The underside and both ends of a small outdoor robot's hull, which wades 130 mm of water. Positions are from the ground under the middle axle: x ahead, y left, z up.
- Closes the gap between two side plates whose inner faces are 308 mm apart. They run from x −308 to 292, with their lower edge at z 54 and both lower corners rounded to 64.
- Meets a rim frame above, underside at z 179.8.
- Front: M6 towing eyes at y ±122, z 132.
- Rear: a flat hitch bracket from z 119 up, with M6 bolts at y ±18, z 148 and 166; an M19 camera at y 70, z 155; an M12 breather at y −70, z 165.
- Carries two drive motors, a tray with 7 kg of batteries on four feet at x ±152, y ±70, and a tow pull of about 100 N.
- 20 a year.

Water is the main concern, so I want as few seams below 130 mm as possible. One strip of 3 mm 5052, 308 wide, makes the bottom and both ends. The only wet seams are then the two along the side plates. The towing eyes' holes also dip 1.3 mm under the waterline, so each eye needs a bonded seal under its nut. 5052 rolls and welds well.

Both ends are rolled up to 64 mm outside, to follow the side plates' corners. The bend ends at z 118, so the hitch bracket, which begins at 119, lies on flat metal.

The holes are lasered in the flat blank. The lowest, for the towing eyes, begin almost 11 mm above the bend, so rolling doesn't pull them oval. They are 6.6 mm for the M6 threads, 19.2 for the camera and 12.2 for the breather, and all lie on flat faces where a seal can seat.

CAD program (FreeCAD, mm):

```python
"""Belly."""

import FreeCAD as App
import Part
from FreeCAD import Vector

AHEAD = Vector(1, 0, 0)
BACK = Vector(-1, 0, 0)
CLEAR = {2: 2.4, 2.5: 2.9, 3: 3.4, 4: 4.5, 5: 5.5, 6: 6.6, 8: 9, 10: 11, 12: 13.5}  # ISO 273 medium holes

HULL_FRONT, HULL_REAR, HULL_HALF, HULL_LOW, DECK_TOP, NOSE_R = 292, -308, 160, 54, 192, 64
SIDE_T = 6
BELLY_T = 3
RIM_T = 6
DECK_T = 5
GASKET_GAP = 1.2
DECK_LOW = DECK_TOP - DECK_T
RIM_TOP = DECK_LOW - GASKET_GAP
RIM_LOW = RIM_TOP - RIM_T
EYES = [Vector(HULL_FRONT, y, 132) for y in (-122, 122)]
TAIL_CAMERA = Vector(HULL_REAR, 70, 155)
VENT = Vector(HULL_REAR, -70, 165)
HITCH_SCREWS = [Vector(HULL_REAR, y, z) for y in (-18, 18) for z in (148, 166)]


def trough(inset, r):
    """A block as wide as the belly, inset from the hull's front, rear and bottom, its lower ends rounded by r."""
    half = HULL_HALF - SIDE_T
    low = HULL_LOW + inset
    block = Part.makeBox(
        HULL_FRONT - HULL_REAR - 2 * inset, 2 * half, RIM_LOW - low, Vector(HULL_REAR + inset, -half, low)
    )
    ends = [e for e in block.Edges if abs(e.CenterOfMass.z - low) < 0.001 and e.BoundBox.YLength > half]
    return block.makeFillet(r, ends)


def drill(places, way, d, depth):
    """Cylinders to cut, going in from places on a face that looks along way."""
    return [Part.makeCylinder(d / 2, depth, place, way * -1) for place in places]


def make_belly():
    belly = trough(0, NOSE_R).cut(trough(BELLY_T, NOSE_R - BELLY_T))
    holes = drill(EYES, AHEAD, CLEAR[6], BELLY_T)
    holes += drill(HITCH_SCREWS, BACK, CLEAR[6], BELLY_T)
    holes += drill([TAIL_CAMERA], BACK, 19.2, BELLY_T)
    holes += drill([VENT], BACK, 12.2, BELLY_T)
    return belly.cut(holes).removeSplitter()


result = make_belly()
Part.show(result)
```
